Operators read a code label on the gripper to see which fingers are fitted. This part carries the label, a 25 mm square, on the side of one jaw rail. Positions: x from the rail's outer end, positive outward; z from the rail's underside, positive up.

- The rail's side face has two M3 threads at x −19 and −9, z 5. They are 6 mm deep. The face is 11 mm high, from the underside up to the slide's groove.
- A finger slide moves along the rail and comes as far as x −25.
- The label must lie flat, clear of the screw heads, and face sideways.
- The gripper works near machine fixtures and gets knocked now and then.
- One for each gripper, 100 a year.

The label won't fit beside the screws on the rail, so the part reaches past the rail's end. A flat plate does this without a bend: a 10 mm high strip carries the two screws, and a 31 mm square hangs from its outer end, from x −6 to 25 and z 6 to −25. The square leaves 3 mm round the label. Its inner edge starts just beyond the nearer screw's head.

The strip begins at x −24, so the slide at its outermost position still passes with 1 mm to spare.

I laser cut it from 5 mm 6061. Most of the square stands free of the rail. M3 × 10 screws then enter the rail by 5 of its 6 mm. The square's free corners are rounded, and the plate is tumbled and anodised black.

A knock sets the thickness. The square hangs by a neck 8.5 mm wide between the two inner corners, and the arm may push with 150 N before its controller stops it. From behind on the far lower corner, 39.6 mm from the neck, that gives 150 × 39.6 / (8.5 × 5² / 6) = 168 N/mm², and 6061-T6 yields at 240. A 3 mm plate would reach 466 N/mm² and bend.

The part in build123d (millimetres):

```python
"""Tag. x runs outward from the gripper's middle, with the rail's outer end at x = 99; y points up, with the rail's underside at y = -117.
The face at z = TAG_T lies on the rail, and the label goes on the one at z = 0."""

import math
from build123d import *

RAIL_X = (6, 99)
TAG, TAG_T, TAG_SCREWS, TAG_Z = (93, -111, 31), 5, (80, 90), -112
CLEARANCE = {2.5: 2.9, 3: 3.4, 4: 4.5, 5: 5.5, 6: 6.6, 8: 9, 10: 11}


def outline(*corners, on=Plane.XY):
    """A sketch through corners (u, v). A third number chamfers that corner, a negative one rounds it."""
    with BuildSketch(on) as sketch:
        Polygon(*[c[:2] for c in corners], align=None)
        for u, v, size in (c for c in corners if len(c) > 2):
            corner = min(sketch.vertices(), key=lambda p: math.hypot(p.X - u, p.Y - v))
            chamfer(corner, size) if size > 0 else fillet(corner, -size)
    return sketch.sketch


x, z, size = TAG
with BuildPart() as tag:
    with BuildSketch():
        add(outline((x, z - size, -1), (x + size, z - size, -1), (x + size, z, -1), (RAIL_X[1], z), (RAIL_X[1], TAG_Z + 5), (TAG_SCREWS[0] - 5, TAG_Z + 5, -2), (TAG_SCREWS[0] - 5, TAG_Z - 5, -2), (x, TAG_Z - 5)))
        with Locations(*[(u, TAG_Z) for u in TAG_SCREWS]):
            Circle(CLEARANCE[3] / 2, mode=Mode.SUBTRACT)
    extrude(amount=TAG_T)

result = tag.part
```
